An adjustable gripper finger is locked on its arm by one screw. The piece wanted lies on top of the arm, takes that screw's head and shows the setting. Datum: the air fitting's axis at the arm's top face, x outward.

- Arm: 5 mm thick, with a slot 19.1 mm wide.
- The finger's guide fills the slot from x = -12.5 to 12.5, level with the arm's top. It has M2.5 threads, 6 mm deep, at x = ±9.5, y = ±7.25.
- Locking screw: M3 at x = 16, in the middle of the open slot. It pulls down with 830 N toward a block under the arm.
- The air fitting's collar, 10.5 mm across, stands up through this piece, which must lift off over it.
- Scale marks on the arm begin 11 mm from its centre line. The reading is taken at x = 0.
- At the widest setting this piece stops against the slot's outer end, 19.2 mm from the datum.
- 800 a year, indoors.

The locking screw pulls where there is no arm beneath it, so the piece has to act as a beam across the 19.1 mm slot. A tongue under the nose, 18.6 mm wide and 4.5 mm deep, lies in the slot. With the 3 mm plate, less a 1 mm recess for the head, it makes the beam 6.5 mm deep at the screw. I estimate 230 MPa at the hole's edge, about half the yield of 7075-T6. The tongue's point also meets the slot's end as the outer stop.

The plate is 22 mm wide, so its sides end where the scale begins. A vee, 1.7 mm deep, crosses the top at the datum and reads against the marks on both sides. An 11.5 mm hole passes over the fitting's collar.

Four counterbored holes take the M2.5 screws. The part is milled from bar: the top first, then turned over to free the tongue.

CAD program (CadQuery, mm):

```python
"""Clamp plate."""

import cadquery as cq

EDGE = 0.3  # broken edges
LEAD_IN = 0.5
CLEAR = {2.5: 2.9, 3: 3.4, 4: 4.5, 5: 5.5, 6: 6.6}  # clearance holes
GUIDE_L = 25
GUIDE_R = 3.3
CLAMP_W, CLAMP_T, CLAMP_TAIL_X, CLAMP_NOSE_X, CLAMP_CORNER_X, CLAMP_CHAMFER = 22, 3, -13, 19.5, 17, 1.3
CLAMP_R, POINTER_DEPTH, CLAMP_HOLE = 1, 1.7, 11.5  # the hole passes over the port's release collar
TONGUE_W, TONGUE_H, TONGUE_INSET = 18.6, 4.5, 0.2  # a beam under the nose carries the lock screw across the slot
CLAMP_SCREW = 2.5
CLAMP_SINK_D = 5.3
CLAMP_SINK = 1.5
CLAMP_SCREWS = [(x, y) for x in (-9.5, 9.5) for y in (-7.25, 7.25)]
LOCK_SCREW = 3
LOCK_X = 16
LOCK_SINK_D = 6
LOCK_SINK = 1


def both_sides(half):
    """The corners of an outline that is symmetric about x, from those on its +y side."""
    return [*half, *((x, -y) for x, y in half[::-1] if y)]


def outline(corners):
    return cq.Sketch().polygon([*corners, corners[0]])


def clamp_outline():
    corners = both_sides([(CLAMP_NOSE_X, 0), (CLAMP_CORNER_X, CLAMP_W / 2), (CLAMP_TAIL_X, CLAMP_W / 2)])
    return outline(corners).vertices().fillet(CLAMP_R).reset()


def tongue_nose(width):
    """The tongue's point and its corner at that width; it follows the clamp plate's nose."""
    point = CLAMP_NOSE_X - TONGUE_INSET
    return [(point, 0), (point - (CLAMP_NOSE_X - CLAMP_CORNER_X) * width / CLAMP_W, width / 2)]


def tongue_outline():
    corners = both_sides([*tongue_nose(TONGUE_W), (GUIDE_L / 2 + TONGUE_INSET, TONGUE_W / 2)])
    return outline(corners).vertices("not <X").fillet(GUIDE_R).reset()


tongue = cq.Workplane("XY").placeSketch(tongue_outline()).extrude(-TONGUE_H).faces("<Z").edges().chamfer(EDGE)
side_chamfers = (
    cq.Workplane("YZ")
    .pushPoints([(-CLAMP_W / 2, CLAMP_T), (CLAMP_W / 2, CLAMP_T)])
    .polygon(4, 2 * CLAMP_CHAMFER)
    .extrude(GUIDE_L, both=True)
)
# the vee points to the setting
pointer = (
    cq.Workplane("XZ")
    .pushPoints([(0, CLAMP_T)])
    .polygon(4, 2 * POINTER_DEPTH)
    .extrude(CLAMP_W, both=True)
)

clamp = (
    cq.Workplane("XY")
    .placeSketch(clamp_outline())
    .extrude(CLAMP_T)
    .union(tongue)
    .cut(side_chamfers)
    .cut(pointer)
    .copyWorkplane(cq.Workplane("XY").workplane(invert=True))
    .cskHole(CLAMP_HOLE, CLAMP_HOLE + 2 * LEAD_IN, 90)
    .copyWorkplane(cq.Workplane("XY", origin=(0, 0, CLAMP_T)))
    .pushPoints(CLAMP_SCREWS)
    .cboreHole(CLEAR[CLAMP_SCREW], CLAMP_SINK_D, CLAMP_SINK)
    .pushPoints([(LOCK_X, 0)])
    .hole(CLEAR[LOCK_SCREW])
    .pushPoints([(LOCK_X + LOCK_SINK_D / 2, 0)])
    .slot2D(2 * LOCK_SINK_D, LOCK_SINK_D)
    .cutBlind(-LOCK_SINK)
)

result = clamp
```
